Eight small wheels press a robot's two tracks onto solar glass. Design that wheel.

The track is an HTD 8M toothed belt, 100 mm wide, with a guide rib 6 wide and 4 high along the middle of its toothed face. From that face to the glass it measures 11 mm, and its pitch line lies 0.69 mm outside the wheel's rim. The fixed axle is 30.7 mm above the glass, and the next one stands 96 mm away. Two sealed 6900 bearings (10 × 22 × 6) sit flush with the track's edges, with a Ø12 tube, 88 mm long, between their inner rings.

The belt runs at 0.5 m/s. On a module's raised edge one wheel can take half the robot, 220 N. It works wet and gritty, in sun that warms it by 30 K or more. 2,400 a year.

The axle height fixes the tooth count. A rim radius of 30.7 − 11 = 19.7 mm plus 0.69 mm to the pitch line gives 2π × 20.4 / 8 = 16 teeth.

Acetal suits wet running against a belt: it does not rust, takes up little water and cuts cleanly. At 2,400 a year a mould is worth a thought, but the rib's groove in mid-length would lock the part on a mould that opens along its axis. So it is turned, bored from both ends, and the teeth are drilled and milled.

The groove is 7 mm wide and 4.5 deep for the 6 × 4 rib. Tooth tips are rounded to 0.8 mm so that they clear the belt's roots.

The bearing seats are 21.9 mm, a 0.1 mm press. They are 6.3 mm deep for a 6 mm bearing, because 88 mm of acetal grows about 0.3 mm over 30 K and would otherwise load the bearings sideways. An 18 mm bore between them clears the tube. About 5 mm of wall remains over each seat.

CAD program (CadQuery, mm):

```python
"""Roller."""

import cadquery as cq
from math import asin, cos, pi, sin

SIDES = (-1, 1)  # left, right
LEAD_IN = 0.5
ACETAL_PRESS = 0.1
B6900 = (10, 22, 6)
BELT_PITCH = 8
PITCH_LINE = 0.686
TRACK_W = 100
GUIDE_W, GUIDE_H = 6, 4  # K6 rib that keeps the track on its wheels
GROOVE_D, GROOVE_SINK, TIP_R, TIP_HALF = 5.8, 0.7, 0.8, 3.55  # tooth gaps of the wheels; the tips' radius, and its centre from the gap's middle
MOUTH_R = 5.2  # a cutter of 10 blends each tip into its gap
ROLLER_TEETH = 16
ROLLER_R = ROLLER_TEETH * BELT_PITCH / (2 * pi) - PITCH_LINE
ROLLER_BORE = 18
SEAT_FLOAT = 0.3


def half_section(corners):
    """(radius, z) corners of a turned piece; a third number chamfers that corner."""
    points = []
    for k, corner in enumerate(corners):
        here = cq.Vector(*corner[:2])
        neighbours = (corners[k - 1], corners[(k + 1) % len(corners)])
        points += [here + (cq.Vector(*n[:2]) - here).normalized() * corner[2] for n in neighbours] if len(corner) > 2 else [here]
    return cq.Workplane("XZ").polyline([(p.x, p.y) for p in points]).close()


def tooth_tips(radius, teeth):
    """A wheel's outline before its gaps are sunk: a land, a tip radius and a shallow mouth for each tooth."""
    polar = lambda r, a: cq.Vector(r * cos(a), r * sin(a))
    half = asin(TIP_HALF / (radius - TIP_R))
    mouth_r = (radius - TIP_R) * cos(half) + ((MOUTH_R + TIP_R) ** 2 - TIP_HALF ** 2) ** 0.5
    start = polar(radius, -half)
    tips = cq.Workplane("XY").moveTo(start.x, start.y)
    for a in (2 * pi * k / teeth for k in range(teeth)):
        blends = [polar(radius - TIP_R, a + e * half) for e in SIDES]
        blends = [p + (polar(mouth_r, a) - p).normalized() * TIP_R for p in blends]
        tips = (
            tips.radiusArc(blends[0].toTuple(), -TIP_R)
            .radiusArc(blends[1].toTuple(), MOUTH_R)
            .radiusArc(polar(radius, a + half).toTuple(), -TIP_R)
            .radiusArc(polar(radius, a + 2 * pi / teeth - half).toTuple(), -radius)
        )
    return tips.close()


def toothed(radius, teeth, width):
    gaps = cq.Workplane("XY").polarArray(radius - GROOVE_SINK, 0, 360, teeth).circle(GROOVE_D / 2).extrude(width)
    return tooth_tips(radius, teeth).extrude(width).cut(gaps)


def wheel_rim(radius):
    """The outside of a track wheel before its teeth are cut, with the groove for the guide rib."""
    near, far, floor, rim = TRACK_W / 2 - GUIDE_W / 2 - 0.5, TRACK_W / 2 + GUIDE_W / 2 + 0.5, radius - GUIDE_H - 0.5, radius + 1
    return [(rim, 0), (rim, near), (floor, near), (floor, far), (rim, far), (rim, TRACK_W)]


seat, bore, wide = (B6900[1] - ACETAL_PRESS) / 2, ROLLER_BORE / 2, B6900[2] + SEAT_FLOAT
wheel = (
    half_section([*wheel_rim(ROLLER_R), (seat, TRACK_W, LEAD_IN), (seat, TRACK_W - wide), (bore, TRACK_W - wide), (bore, wide), (seat, wide), (seat, 0, LEAD_IN)])
    .revolve(360, (0, 0, 0), (0, 1, 0))
    .intersect(toothed(ROLLER_R, ROLLER_TEETH, TRACK_W))
)

result = wheel
```
